Shelf for five ultrasonic sensors at the top of a robot's turret. Datum: the turret's vertical axis, y rearward; mm.

- Sensor mounts at 0°, ±45° and ±90° from forward. Each has a 2.9 screw from below at radius 55.5 and a 3.6 peg, 2.5 long, at radius 73.5.
- The sensors' front corners reach radius 82.6 and should not be the first thing to hit a wall.
- Front plate: 3 thick, two upright tabs 20 wide at x ±58, y 10.5.
- Back plate: front face at y 30. Both plates are acrylic, cemented.
- Four leads from below, with plugs 11.4 across corners, rise at (±36, −14.9) and (±12, −29).
- All nine leads go down between the plates, over a width of 108.
- A strut under the front screw may push up with up to 50 N.
- One a year, indoors.

Everything here is a hole or an edge in one plane, so the shelf is laser-cut from 3 mm clear acrylic, which cements to both plates. It is annealed between cutting and cementing, since the laser leaves its edges under stress and the cement would craze them.

Its front is a half circle of 85 mm radius, 2.4 mm beyond the sensors' corners, so the shelf's edge meets an obstacle first. From there it runs straight back to the back plate at y = 30. Cemented there and slotted over the front plate's tabs, it is held along two lines 20 mm apart, which resists the strut's push better than one.

Peg holes are 4 mm and screw holes 3.4 mm; together they fix each sensor's direction. The lead holes are 13 mm, so plugs pass already fitted. A notch 108 mm wide and 15 mm deep in the rear edge opens the way down. The tab slots have 0.3 mm of play.

The part in build123d (millimetres):

```python
"""Upper shelf."""

import math
from build123d import *

ACRYLIC, THICK_ACRYLIC = 3, 8
PLAY = 0.3
CLEAR = {2: 2.4, 3: 3.4, 4: 4.5, 6: 6.6}  # clearance holes, by thread
TURRET_Y = -38
TURRET_FRONT = -29
TURRET_BACK = -THICK_ACRYLIC
SHELF_R = 85
TAB_W, TAB_X = 20, 58
LOOM_W = 108
LOOM_SHELF_L = 15
RISER_HOLE = 13
SONARS = 9
SONAR_STEP = 22.5
SONAR_R = 67.5
LUG_Y = 12
PEG_Y = -6
PEG_HOLE = 4
LEAD_PITCH = 12
SONAR_SOCKETS = [(LEAD_PITCH * (k - SONARS // 2), -16, 0) for k in range(SONARS)]  # x, y and turn on their boards
SIDES = (1, -1)  # left, right


def dee(radius, back):
    """Half round toward the nose, straight to the back edge."""
    with BuildSketch(mode=Mode.PRIVATE) as outline:
        with BuildLine():
            ThreePointArc((-radius, 0), (0, -radius), (radius, 0))
            Polyline((radius, 0), (radius, back), (-radius, back), (-radius, 0))
        make_face()
    return outline.sketch


def sonar_angle(k):
    return SONAR_STEP * (k - SONARS // 2)


def lane(k):
    """Where a sonar's lead, running inward, comes in line with its socket; counted from the turret's axis."""
    x = SONAR_SOCKETS[k][0]
    return (x, -x / math.tan(math.radians(sonar_angle(k))))


def mount_holes(row):
    """Screw and peg holes of the lower (1) or upper (0) row's mounts."""
    with BuildSketch(mode=Mode.PRIVATE) as holes:
        for k in range(row, SONARS, 2):
            with Locations(Rot(Z=sonar_angle(k))):
                with Locations((0, LUG_Y - SONAR_R)):
                    Circle(CLEAR[3] / 2)
                with Locations((0, PEG_Y - SONAR_R)):
                    Circle(PEG_HOLE / 2)
    return holes.sketch


back = TURRET_BACK - TURRET_Y
with BuildPart() as shelf:
    with BuildSketch():
        add(dee(SHELF_R, back))
        add(mount_holes(0), mode=Mode.SUBTRACT)
        with Locations(*[lane(k) for k in range(1, SONARS, 2)]):  # the lower row's leads rise here
            Circle(RISER_HOLE / 2, mode=Mode.SUBTRACT)
        with Locations(*[(s * TAB_X, TURRET_FRONT - TURRET_Y + ACRYLIC / 2) for s in SIDES]):
            Rectangle(TAB_W + PLAY, ACRYLIC + PLAY, mode=Mode.SUBTRACT)
        with Locations((0, back)):
            RectangleRounded(LOOM_W, 2 * LOOM_SHELF_L, 3, mode=Mode.SUBTRACT)
    extrude(amount=-ACRYLIC)

result = shelf.part
```
